Between a robot's tool face and its carton gripper hangs this post. The tool face follows ISO 9409-1-80-6-M8: a 50 mm centring bore, six M8 threads on an 80 mm circle and an 8 mm dowel on the same circle, midway between two threads. The gripper's deck lies parallel to it, 265 mm below, with a 20 mm hole in line and six M8 screws coming up on a 44 mm circle, at the same angles as the tool face's threads. Gripper and carton weigh up to 80 kg together. In a fast swing they push sideways with 1.5 kN, acting 475 mm below the tool face. Every gram counts against the payload. The hall is damp, and 400 are wanted a year.

A swing can come from any side, so the post is round, and 6061 keeps it to about 2.5 kg. It is turned from one bar and anodised against the damp.

The upper flange is 100 mm across and 12 thick, with a 5 mm high spigot for the centring bore. Its screws go in from below, and their heads leave a circle of 67 mm free. That limits the shank, which I make 64 mm. Just under the flange the swing bends it with 1.5 x 463 = 700 N m, about 27 MPa.

At the deck the moment has dropped to 315 N m. On a 44 mm circle that pulls the most loaded screw with 4.8 kN, so the M8 threads go 21 mm deep into the aluminium. A 20 mm spigot, 6 mm long, centres the deck.

The model, in build123d:

```python
"""Post."""

import math
from typing import NamedTuple
from build123d import *

FIT = 0.04  # taken off a shaft or spigot that slides into its bore
LEAD = 0.5  # lead-in chamfer
WAIST_RADIUS = 3
RUNOUT = 3  # pitches of drilled hole under a blind thread
PITCHES = {3: 0.5, 4: 0.7, 5: 0.8, 6: 1, 8: 1.25, 10: 1.5, 12: 1.75, 16: 2, 20: 2.5, 9.73: 0.907, 13.16: 1.337, 18: 1, 25: 1.5}  # coarse; then G1/8, G1/4, sensor and gland
CLEARANCE = {3: 3.4, 4: 4.5, 5: 5.5, 6: 6.6, 8: 9, 10: 11, 12: 13.5, 16: 17.5, 20: 22}
WAYS = {"+X": (1, 0, 0), "-X": (-1, 0, 0), "+Y": (0, 1, 0), "-Y": (0, -1, 0), "+Z": (0, 0, 1), "-Z": (0, 0, -1)}


def facing(way, x=0, y=0, z=0, across=None):
    """The plane through (x, y, z) that looks along way."""
    return Plane((x, y, z), x_dir=across or ((0, 1, 0) if "X" in way else (1, 0, 0)), z_dir=WAYS[way])


def polar(radius, angle):
    return radius * math.cos(math.radians(angle)), radius * math.sin(math.radians(angle))


def ring(count, circle, first=None):
    """Spots on a bolt circle; they straddle the x axis unless the first angle is given."""
    return tuple(polar(circle / 2, (180 / count if first is None else first) + 360 * k / count) for k in range(count))


class Boss(NamedTuple):
    """Milled away round a boss of diameter d, out to rim and from the plane up by height."""
    what: str
    plane: Plane
    d: float
    rim: float
    height: float


class Holes(NamedTuple):
    """Like holes that enter from the plane. kind: drilled, reamed, or tapped (d is then the thread).
    passage: how deep the tap drill goes on to open into a room. runout: how many pitches it goes past the tap in a blind hole."""
    what: str
    plane: Plane
    spots: tuple
    d: float
    depth: float
    kind: str = "drilled"
    through: bool = False
    passage: float = 0
    runout: float = RUNOUT

    def places(self, above=0):
        return [self.plane.location * Pos(x, y, above) for x, y in self.spots]


def tapped(what, plane, spots, thread, depth, through=False, passage=0, runout=RUNOUT):
    return Holes(what, plane, spots, thread, depth, "tapped", through, passage, runout)


def clear(what, plane, spots, thread, depth):
    return Holes(what, plane, spots, CLEARANCE[thread], depth, "drilled", True)


def outline(plane, size):
    """A circle, a slot or a rounded rectangle about the plane's origin, or a list of corners."""
    if isinstance(size, list):
        return polygon(plane, size)
    with BuildSketch(plane) as sketch:
        if not isinstance(size, tuple):
            Circle(size / 2)
        elif size[1] == 2 * size[2]:
            SlotOverall(size[0], size[1])
        else:
            RectangleRounded(*size)
    return sketch.sketch


def cutters(f):
    """The solids that a feature takes away."""
    with BuildPart() as tool:
        if isinstance(f, Boss):
            rod(f.rim, 0, f.height, bore=f.d)
        elif isinstance(f, Holes):
            rod(f.d, -f.depth, 0)
            if f.kind == "tapped" and not f.through:
                rod(round(f.d - PITCHES[f.d], 1), -max(f.depth + f.runout * PITCHES[f.d], f.passage), 0)
        elif f.fit and isinstance(f.size, tuple):
            taper(Plane.XY, (-f.depth, f.size), (-LEAD, f.size), (0, (f.size[0] + 2 * LEAD, f.size[1] + 2 * LEAD, f.size[2] + LEAD)))
        elif f.fit:
            r = f.size / 2
            spin([(0, -f.depth), (r, -f.depth), (r, -LEAD), (r + LEAD, 0), (0, 0)])
        else:
            extrude(outline(Plane.XY.offset(-f.depth), f.size), f.depth + f.stock)
    return [place * tool.solid() for place in (f.places() if isinstance(f, Holes) else [f.plane.location])]


def machine(*features):
    """Cuts the features from the part that is being built."""
    add([solid for f in features for solid in cutters(f)], mode=Mode.SUBTRACT)


def polygon(plane, points):
    """A closed outline; a third number rounds that corner."""
    with BuildSketch(plane) as sketch:
        with BuildLine():
            Polyline(*[p[:2] for p in points], close=True)
        make_face()
        for x, y, radius in (p for p in points if len(p) == 3):
            fillet(sketch.vertices().sort_by_distance((x, y, 0))[0], radius)
    return sketch.sketch


def spin(points, about=Plane.XY, mode=Mode.ADD):
    """Revolves an outline of (radius, height) round the plane's normal."""
    section = polygon(Plane(about.origin, x_dir=about.x_dir, z_dir=-about.y_dir), points)
    revolve(section, Axis(about.origin, about.z_dir), mode=mode)


def rod(d, start, end, bore=0, mode=Mode.ADD):
    """A cylinder or tube along z."""
    spin([(bore / 2, start), (d / 2, start), (d / 2, end), (bore / 2, end)], mode=mode)


def taper(plane, *levels, mode=Mode.ADD):
    """A drafted block through (height, size) levels."""
    loft([outline(plane.offset(height), size) for height, size in levels], ruled=True, mode=mode)


class Turned(NamedTuple):
    """A lathe part's outside and inside as (radius, z), both from the low end up, and its grooves as (diameter, from z, to z).
    bell: the radius that rounds the bore's high end. waist: a groove with round corners."""
    outer: list
    inner: list = None
    grooves: tuple = ()
    bell: float = 0
    waist: tuple = ()

    def section(self):
        mouth, *rest = (self.inner or [(0, self.outer[0][1]), (0, self.outer[-1][1])])[::-1]
        return [*self.outer, (*mouth, self.bell) if self.bell else mouth, *rest]


def steps(start, *runs, inside=False, lead=LEAD):
    """A stepped outline from runs of (diameter, z at its end), with a lead-in at both ends."""
    points = []
    for d, end in runs:
        points += [(d / 2, start), (d / 2, end)]
        start = end
    (r0, z0), (r1, z1), out = points[0], points[-1], lead if inside else -lead
    return [(r0 + out, z0), (r0, z0 + lead), *points[1:-1], (r1, z1 - lead), (r1 + out, z1)]


def turn(t):
    """Adds a lathe part to the part that is being built."""
    spin(t.section())
    for d, start, end in t.grooves:
        rod(d + 20, start, end, bore=d, mode=Mode.SUBTRACT)
    if t.waist:
        d, start, end = t.waist
        spin([(d / 2, start, WAIST_RADIUS), (d, start), (d, end), (d / 2, end, WAIST_RADIUS)], mode=Mode.SUBTRACT)


DOWEL = 8
TOOL_D = 100
TOOL_PILOT = 50
TOOL_SPOTS = ring(6, 80)
TOOL_DOWEL = ((40, 0),)
POST_D, POST, POST_FLANGE, POST_SPIGOT, POST_SPOTS = 64, 265, 12, 20, ring(6, 44)
POST_BLANK = Turned(steps(-POST - 6, (POST_SPIGOT - FIT, -POST), (POST_D, -POST_FLANGE), (TOOL_D, 0), (TOOL_PILOT - FIT, 5)))
POST_FLANGE_HOLES = clear("tool screws", facing("-Z", z=-POST_FLANGE), TOOL_SPOTS, 8, POST_FLANGE)
POST_HOLES = [POST_FLANGE_HOLES._replace(plane=facing("+Z")), Holes("dowel", facing("+Z"), TOOL_DOWEL, DOWEL, POST_FLANGE, "reamed", True),
              tapped("deck screws", facing("-Z", z=-POST), POST_SPOTS, 8, 21)]

with BuildPart() as post:
    turn(POST_BLANK)
    machine(*POST_HOLES)

result = post.part
```
